One half of the housing round a C-arm's roller holder: the side where the cable hose leaves. The other half meets it at the arc's mid-plane.

From the arc's centre, y toward the holder, z from the mid-plane:
- The arc slides through: radii 815 to 925, 85 to each side, with belts on its back.
- Roller plate: outer face at z = 127, with studs up to 138. Posts with M5 threads end at z = 147, at (±165, 849).
- A round neck, 248 across, leaves at the top about the y axis, from y = 1,130.
- A saddle plate reaches x = ±198 and z = 134, up to y = 1,062.
- Hose elbow at (250, 1,040): cables need 60 mm; four 12 mm feet on radius 52, at 45°, 115°, 195° and 265°, stand on a bracket at z = 146. Its flange, 118 across, sits 5 above that. The hose may be pulled with 150 N.
- Staff brush against it; wiped daily; flame-retardant.
- 150 a year.

A large smooth shell at 150 a year calls for thermoforming in 4 mm flame-retardant ABS, trimmed and drilled. Sides with 3° draft and a crown rounded to 24 let it leave the mould and are easy to wipe.

The flat face is at z = 151, so its inside rests on the posts at 147 and clears the studs. The lower edge follows the arc's inside at radius 811. The ends are cut out to leave 3 mm beside the arc and 17 over its back, where the belts run. A notch 254 wide passes the neck with about 3 mm to each side.

The hose's pull must not reach the shell. Four 13 mm holes let the elbow's feet through to the bracket, and a 60 mm hole passes the cables. The elbow's flange lies on the face and keeps that corner down, so two M5 screws near the lower edge complete the fixing.

The model, in CadQuery:

```python
"""Hose holder cover."""

import math
import cadquery as cq

THREE_QUARTERS = 19.05
WALL = 4
DRAFT = 3
TRIM = 14
SEAM = 0.75
ARC_DEEP = 110
ARC_WIDE = 170
C_RADIUS = 870
CHEEK_AT = 108
HOSE = 70
ELBOW_FOOT = 12
FRONTAL_HOLDER_SKIN, FRONTAL_HOLDER_END = [(372, 1095, 50), (160, 1162, 300)], 19
HIGH = CHEEK_AT + THREE_QUARTERS + 20 + WALL


def polar(radius, angle):
    return radius * math.cos(math.radians(angle)), radius * math.sin(math.radians(angle))


def both_sides(corners):
    return [*corners, *((-c[0], *c[1:]) for c in corners[::-1])]


def outline(corners, inset, z):
    """The wire inside corners (x, y, radius), drawn in all round by inset."""
    spots = [cq.Vector(c[0], c[1]) for c in corners]
    bends = []
    for before, at, after, corner in zip(spots[-1:] + spots, spots, spots[1:] + spots[:1], corners):
        u, v = (at - before).normalized(), (after - at).normalized()
        inward = [cq.Vector(-w.y, w.x) for w in (u, (u + v).normalized(), v)]
        radius = math.copysign(corner[2], u.cross(v).z)
        centre = at + inward[1] * (radius / inward[1].dot(inward[0]))
        points = [centre - n * (radius - inset) for n in inward]
        bends.append([(p.x, p.y) for p in points])
    path = cq.Workplane("XY", origin=(0, 0, z)).moveTo(*bends[-1][2])
    for start, middle, end in bends:
        path = path.lineTo(*start).threePointArc(middle, end)
    return path.close().val()


def pillow(corners, high, edge, inset=0, draft=DRAFT, base=-TRIM):
    """A drafted body with a rounded crown; inset gives the parallel body inside it."""
    top = high - inset
    drawn_in = (top - base) * math.tan(math.radians(draft))
    body = cq.Solid.makeLoft([outline(corners, inset, base), outline(corners, inset + drawn_in, top)], True)
    return cq.Workplane(obj=body).faces(">Z").edges().fillet(edge - inset)


def holder_outline(corners, radius, end):
    """Its lower edge follows the arc's inside."""
    inside = radius - ARC_DEEP / 2 - 4
    foot = (*polar(inside / math.cos(math.radians(3)), 90 - end), 40)
    return [*both_sides([foot, *corners]), (0, inside / math.cos(math.radians(end - 3)), inside)]


def frontal_holder_skin(inset):
    return pillow(holder_outline(FRONTAL_HOLDER_SKIN, C_RADIUS, FRONTAL_HOLDER_END), HIGH, 24, inset)


C_BACK = C_RADIUS + ARC_DEEP / 2
HOLDER_ELBOW, ELBOW_TURN = (250, 1040), -25
CLEAR_OF_ARC = ARC_WIDE / 2 + 3
ELBOW_WAY = HOSE - 10

# The way of the arc through the cover
inner, outer = C_BACK - ARC_DEEP - 20, C_BACK + 17
a0, a1 = 87 - FRONTAL_HOLDER_END, 93 + FRONTAL_HOLDER_END
c_way = (
    cq.Workplane("XY")
    .moveTo(*polar(inner, a0))
    .threePointArc(polar(inner, 90), polar(inner, a1))
    .lineTo(*polar(outer, a1))
    .threePointArc(polar(outer, 90), polar(outer, a0))
    .close()
    .extrude(CLEAR_OF_ARC)
)
back_way = cq.Workplane("XY").center(0, 1155).rect(254, 50).extrude(126).edges("|Z").fillet(10)

# The shell, trimmed at its rim
shell = (
    frontal_holder_skin(0)
    .intersect(cq.Workplane("XY", origin=(0, 0, SEAM)).rect(4000, 4000).extrude(600))
    .cut(frontal_holder_skin(WALL))
    .cut(c_way)
    .cut(back_way)
)

screws = [polar(C_RADIUS - 5, 90 + s * 11) for s in (-1, 1)]
elbow_feet = [
    (HOLDER_ELBOW[0] + x, HOLDER_ELBOW[1] + y)
    for x, y in (polar(52, a + ELBOW_TURN) for a in (70, 140, 220, 290))
]

result = (
    shell.copyWorkplane(cq.Workplane("XY", origin=(0, 0, HIGH)))
    .pushPoints([HOLDER_ELBOW])
    .hole(ELBOW_WAY, WALL + 1)
    .pushPoints(screws)
    .hole(5.5, WALL + 1)
    .pushPoints(elbow_feet)
    .hole(ELBOW_FOOT + 1, WALL + 1)
)
```
